This cover closes an upper front corner of a machine, beside a lifting hood. x runs inward from the outer side, y rearward from the front, z from the machine's zero.

- Outline: the cover below ends at z 753.5. The front is upright to z 1,095, then leans back 70 mm to the roof at z 1,530. The roof sheet begins at y 513. The hood's side is at x 295.
- Side panel: front edge at y 86, leaning from z 1,095 to y 152 at z 1,439, where its top edge runs rearward.
- M4 threads in the frame: outer side (y 47, z 802), (150, 1,510), (485, 1,510); inner side (265, 800), (265, 900); top at y 306, x 65 and 245. The cover is earthed through these screws.
- On the inner side it carries the hood's gas spring (65 N) on a welded pin with a 36 mm head at (55, 1,062), a buffer at (26, 1,012) and a light barrier at (200, 960), both on M4.

800 a year.

The shape is a strip that turns twice, with flanges on both sides. In 1.52 mm DC01 steel it comes from one blank: the laser cuts it, the side flanges are folded first, then the knee and the eaves. A deep-drawn corner would need large tools for 800 a year.

The strip is 292 mm wide, which leaves 3 mm to the hood. Flanges cannot run through a bend, so they are split at knee and eaves and meet in narrow mitres. Outside they follow the side panel's edge with a gap of about 2 mm.

The inner flange does the most work. Up to z 932 it is 303 mm deep and takes the two screws. It then slopes back to 90 mm at z 1,046, which still leaves metal behind the light barrier and all round the pin's 36 mm head. Beside the leaning face it is at most 45 mm deep.

Buffer and light barrier get 5.4 mm holes for pressed-in nuts. The seven holes for the frame's screws are 5.5 mm. It is painted white, except on the seats of the frame's screws, which stay bare so that the cover is earthed.

The model, in FreeCAD:

```python
"""Upper column, drawn in the machine's axes: the outer side is at x -825 and the front at y -840, from which the brief counts; z is the same."""

import math
import FreeCAD as App
import Part
from FreeCAD import Vector

X, Y, Z = Vector(1, 0, 0), Vector(0, 1, 0), Vector(0, 0, 1)
ROOMY = {4: 5.5, 6: 7.5, 8: 9.8}  # holes in what is screwed to a weldment
CLINCH = {3: (4.2, 6.3, 1.5), 4: (5.4, 7.9, 2), 5: (6.4, 8.7, 2), 6: (8.7, 11, 4)}  # self-clinching nuts: hole, body, height
SKIN = 1.52
HALF_W, HALF_D, ROOF = 825, 840, 1530
SEAM = 755
KNEE = 1095
LEAN = 70
BAY, BAY_Y = 533, 537
GAP, MITRE, COVER_R = 1, 0.6, 2
SIDE_SEAM, SIDE_SEAM_TOP, MID_SEAM = 755, 689, 328
FRIEZE = 1440
BAY_CHEEK = [(-BAY_Y, 932), (-750, 1046)]
COLUMN_SCREW = 793
FRIEZE_SCREWS = [(-690, 1510), (-355, 1510)]
UPPER_ROW = 802
BAY_SCREW_Y, BAY_SCREWS = 575, (161, 700, 800, 900)
COLUMN_TOP_SCREWS = (580, 760)
HINGE_Y = 561
HINGE_LEAF = 27
BUFFER_AT = (-814, 1012)
LIGHT_BEAM = (-640, 960)
ROOF_RAIL_Y = HINGE_Y - HINGE_LEAF


def rods(points, way, d, length):
    return [Part.makeCylinder(d / 2, length, Vector(*p), way) for p in points]


def polygon(points):
    return Part.Face(Part.makePolygon(points + points[:1]))


def edges_of(face):
    """Start, direction, length and inward direction of each edge of a flat polygon."""
    pairs = list(zip(face, face[1:] + face[:1]))
    normal = sum((a.cross(b) for a, b in pairs), Vector()).normalize()
    return [(a, (b - a).normalize(), (b - a).Length, normal.cross((b - a).normalize())) for a, b in pairs]


def overlap(first, second):
    """The stretch of the first edge that the second shares with it, or None."""
    a, along, length, _ = first
    ends = [second[0] - a, second[0] + second[1] * second[2] - a]
    low, high = max(min(e.dot(along) for e in ends), 0), min(max(e.dot(along) for e in ends), length)
    return (low, high) if high > low + 1 and all(e.cross(along).Length < 1e-4 for e in ends) else None


def fold(faces, inward, t, r):
    """Folded sheet from the sharp polygons of one skin. The metal lies inward of the first; each further one is bent from an earlier one."""
    sides = [edges_of([Vector(*p) for p in face]) for face in faces]
    normals, backs, bends = [Vector(inward)], [[0] * len(face) for face in faces], []
    for k in range(1, len(faces)):
        j, a, b = next((j, a, b) for j in range(k) for a, e in enumerate(sides[j]) for b, f in enumerate(sides[k]) if overlap(e, f))
        out, on, n = -sides[j][a][3], sides[k][b][3], normals[j]
        angle = math.atan2(on.dot(n), on.dot(out))
        normals.append(n * math.cos(angle) - out * math.sin(angle))
        backs[j][a] = backs[k][b] = (r + t * (angle > 0)) * math.tan(abs(angle) / 2)
        bends.append((j, a, k, b, angle))
    flats = []
    for edges, back in zip(sides, backs):
        lines = [(start + inside * d, along, inside) for (start, along, _, inside), d in zip(edges, back)]
        flats.append([p + u * ((q - p).dot(m) / u.dot(m)) for (p, u, _), (q, _, m) in zip(lines[-1:] + lines, lines)])
    solids = [polygon(flat).extrude(n * t) for flat, n in zip(flats, normals)]
    for j, a, k, b, angle in bends:
        (start, along, length, inside), child, n = edges_of(flats[j])[a], edges_of(flats[k])[b], normals[j]
        reach = sorted((p - start).dot(along) for p in (child[0], child[0] + child[1] * child[2]))
        p, q = start + along * max(reach[0], 0), start + along * min(reach[1], length)
        centre = p + n * (r + t if angle > 0 else -r)
        axis = n.cross(inside) * math.copysign(1, angle)
        solids.append(polygon([p, q, q + n * t, p + n * t]).revolve(centre, axis, math.degrees(abs(angle))))
    return solids[0].fuse(solids[1:]).removeSplitter()


def band(path, width):
    """The polygons of a strip that follows a path, between two values along x."""
    return [[(width[0], *a), (width[1], *a), (width[1], *b), (width[0], *b)] for a, b in zip(path, path[1:])]


def at_x(x, points):
    return [(x, y, z) for y, z in points]


COLUMN_FACE = App.Placement(Vector(0, -HALF_D, KNEE), App.Rotation(X, math.degrees(math.atan2(ROOF - KNEE, LEAN))))


def upper_column(side):
    """Front, slope and top of an upper corner; its flanges meet in mitres."""
    outer, inner, foot, back = side * HALF_W, side * BAY, SEAM + 1.5 * GAP, -SIDE_SEAM - GAP
    knee, eaves, nook = (-HALF_D, KNEE), (LEAN - HALF_D, ROOF), (-SIDE_SEAM_TOP - GAP, FRIEZE + GAP)

    def slope(v, depth=0):
        p = COLUMN_FACE.multVec(Vector(0, v, -depth))
        return p.y, p.z

    length, below = math.dist(knee, eaves), KNEE - MITRE
    sheet = fold([
        *band([(-HALF_D, foot), knee, eaves, (-MID_SEAM - GAP, ROOF)], (inner, outer)),
        at_x(outer, [(-HALF_D, foot), (back, foot), (back, below), (-HALF_D, below)]),
        at_x(outer, [slope(MITRE), (back, KNEE + MITRE), (nook[0], nook[1] - MITRE), slope(length - MITRE)]),
        at_x(outer, [(eaves[0] + MITRE, ROOF), (nook[0] + MITRE, nook[1]), (-MID_SEAM - GAP, nook[1]), (-MID_SEAM - GAP, ROOF)]),
        at_x(inner, [(-HALF_D, foot), (-BAY_Y, foot), *BAY_CHEEK, (BAY_CHEEK[1][0], below), (-HALF_D, below)]),
        at_x(inner, [slope(MITRE), slope(8, 45), slope(length - 12, 45), slope(length - 5)]),
    ], Y, SKIN, COVER_R)
    holes = rods(at_x(outer, [(-COLUMN_SCREW, UPPER_ROW), *FRIEZE_SCREWS]), X * -side, ROOMY[4], SKIN)
    holes += rods([(inner, -BAY_SCREW_Y, z) for z in BAY_SCREWS[2:]], X * side, ROOMY[4], SKIN)
    holes += rods([(side * x, -ROOF_RAIL_Y, ROOF) for x in COLUMN_TOP_SCREWS], -Z, ROOMY[4], SKIN)
    holes += rods(at_x(inner, [BUFFER_AT, LIGHT_BEAM]), X * side, CLINCH[4][0], SKIN)
    return sheet.cut(holes)


result = upper_column(-1)
Part.show(result)
```
